- Connects two AAA cells in series at one end of a remote control's battery bay, at 0.1 A or less.
- Datum: bay floor, midway between the cells; mm.
- The cells lie side by side in opposite directions, 11 apart, their axes 5.4 above the floor.
- One cell meets the part with its plus pip, which may stand out by only 0.8. The other meets a coil spring, 5.5 outside, of 0.5 wire, soldered to the part.
- The bay is 22.4 wide, and its door lies 11.5 above the floor. A rib on the floor leaves 0.55 in front of the end wall. Another in each corner, 2 wide and 5.4 high, stands from 0.6 to 1.4 in front of that wall, where the rim of a cell's end could meet it.
- The floor is 1.8 thick, with slots 3.4 x 1.1 at the wall, 5.5 to each side of the middle.
- It must stay in when cells are changed, and must not corrode in a living room.
- One per set: 60,000 a year.

One flat plate can touch both cells, so this is a stamping from 0.4 mm brass strip: it conducts and solders well and bends without cracking. Nickel plating keeps the contact faces clean.

The plate is 20.4 mm wide and 11.4 mm high, and drops into the 0.55 mm gap with 0.15 mm to spare. Two tags, 3 mm wide, go through the floor's slots and are bent over underneath, with 4 mm legs. That holds the plate down with no extra piece, and two tags keep it square.

A dimple 0.8 mm high faces each cell's axis, 5.4 mm up. One reaches out to a short pip, so that nothing else on the cell's end touches first. The other, 3.6 mm across at its foot, sits inside the 4.5 mm bore of the spring and centres it for soldering. The 1.5 mm holes in the tags guide the strip through the die.

CAD program (build123d, mm):

```python
"""Bridge contact: x across from midway between the cells, y up from the bay floor, z from the end wall toward the cells."""

import math
from build123d import *

DRAFT = 1
BORE_DRAFT = 0.6
REMOTE_WALL = 1.8
AAA_Z = -11.3
AAA_Y = (19.5, 30.5)
BAY_FLOOR = -5.9
CONTACT_T = 0.4
CONTACT_W = 9.4
CONTACT_H = 11.4
CONTACT_TAG, TAG_BEND, CONTACT_PIP = (3, 4), 0.4, (2, 0.8)  # the tag's width and bent length, its inner radius; the dimple that meets a cell's pip of 0.8


def slope(degrees):
    return math.tan(math.radians(degrees))


def symmetric(points):
    """The whole outline from its right half, which runs upward."""
    return points + [(-p[0], *p[1:]) for p in reversed(points) if p[0]]


def contour(points, z=0, inset=0):
    """A closed outline through corners (x, y, radius), counter-clockwise, set in by inset."""
    corners, bends = [Vector(p[0], p[1], z) for p in points], []
    for k, corner in enumerate(corners):
        a, b = (corner - corners[k - 1]).normalized(), (corners[(k + 1) % len(corners)] - corner).normalized()
        turn, inward = math.atan2(a.cross(b).Z, a.dot(b)), Vector(0, 0, 1).cross(a + b).normalized()
        corner, r = corner + inward * (inset / math.cos(turn / 2)), points[k][2] if len(points[k]) > 2 else 0
        r = r and max(r - math.copysign(1, turn) * inset, 0.2)
        leg = r * abs(math.tan(turn / 2))
        bends.append((corner - a * leg, corner + inward * math.copysign(r / math.cos(turn / 2) - r, turn), corner + b * leg, r))
    edges = []
    for k, (start, middle, end, r) in enumerate(bends):
        if r:
            edges.append(Edge.make_three_point_arc(start, middle, end))
        following = bends[(k + 1) % len(bends)][0]
        assert (following - end).dot(corners[(k + 1) % len(bends)] - corners[k]) > 0, f"no room for the radii after {points[k]}"
        edges.append(Edge.make_line(end, following))
    return Wire(edges)


def prism(points, z0, z1, inset=0, draft=DRAFT, bevel=0):
    """An outline drawn from z0 to z1, narrowing by the draft; bevel chamfers the far edge."""
    lean, way = slope(draft) * abs(z1 - z0), math.copysign(1, z1 - z0)
    levels = [(z0, 0), (z1 - way * bevel, lean), (z1, lean + bevel)] if bevel else [(z0, 0), (z1, lean)]
    return Solid.make_loft([contour(points, z, inset + more) for z, more in levels], ruled=True)


def block(x0, x1, y0, y1, z0, z1):
    return Solid.make_box(abs(x1 - x0), abs(y1 - y0), abs(z1 - z0), Plane((min(x0, x1), min(y0, y1), min(z0, z1))))


def cone(a, b, d0, d1=None):
    """A cylinder or cone from point a to point b."""
    run = Vector(b) - Vector(a)
    seat = Plane(a, x_dir=(0, 0, -1), z_dir=run) if abs(run.Z) < 1e-6 else Plane(a, z_dir=run)
    return Solid.make_cylinder(d0 / 2, run.length, seat) if d1 in (None, d0) else Solid.make_cone(d0 / 2, d1 / 2, run.length, seat)


def post(at, d, z0, z1, draft=BORE_DRAFT):
    """A boss, peg or core pin that measures d at z0 and widens toward z1 (narrows, if the draft is negative)."""
    return cone((*at, z0), (*at, z1), d, d + 2 * slope(draft) * abs(z1 - z0))


TAG_FLAT = REMOTE_WALL + math.pi / 2 * (TAG_BEND + CONTACT_T / 2) + CONTACT_TAG[1]  # through the floor, round the bend and on
TAG_HOLE, PIP_AT = 1.5, BAY_FLOOR - AAA_Z


def contact_places(bridge):
    """Across the plate: each has a dimple and a tag."""
    return [y - sum(AAA_Y) / 2 for y in AAA_Y] if bridge else [0]


def contact_outline(bridge):
    x, tag, long = contact_places(bridge)[-1], CONTACT_TAG[0] / 2, TAG_FLAT
    half = x + CONTACT_W / 2
    return symmetric([(x - tag, 0, 0.3), (x - tag, -long, 0.4)] * bridge + [(x + tag, -long, 0.4), (x + tag, 0, 0.3), (half, 0, 0.8), (half, CONTACT_H, 0.8)])


bridge = True
bent = True

(top, high), (wide, leg), outer = CONTACT_PIP, CONTACT_TAG, TAG_BEND + CONTACT_T
with BuildPart() as plate:
    add(prism(contact_outline(bridge), 0, CONTACT_T, draft=0))
    for x in contact_places(bridge):
        add(cone((x, PIP_AT, CONTACT_T), (x, PIP_AT, CONTACT_T + high), top + 2 * high, top))
        add(cone((x, PIP_AT, 0), (x, PIP_AT, high), top + 2 * high, top), mode=Mode.SUBTRACT)
        add(post((x, TAG_HOLE - TAG_FLAT), TAG_HOLE, -1, 1, 0), mode=Mode.SUBTRACT)
    if bent:
        pivot = Pos(0, -REMOTE_WALL, -TAG_BEND)
        legs = plate.part & block(-20, 20, -TAG_FLAT - 1, leg - TAG_FLAT, -1, 1)
        add(block(-20, 20, -TAG_FLAT - 1, -REMOTE_WALL, -1, 1), mode=Mode.SUBTRACT)
        for x in contact_places(bridge):
            ring = cone((x - wide / 2, 0, 0), (x + wide / 2, 0, 0), 2 * outer) - cone((x - wide, 0, 0), (x + wide, 0, 0), 2 * TAG_BEND)
            add(pivot * (ring & block(-20, 20, -outer, 0, 0, outer)))
        add([pivot * Rot(90, 0, 0) * Pos(0, TAG_FLAT - leg, TAG_BEND) * solid for solid in legs.solids()])

result = plate.part
```
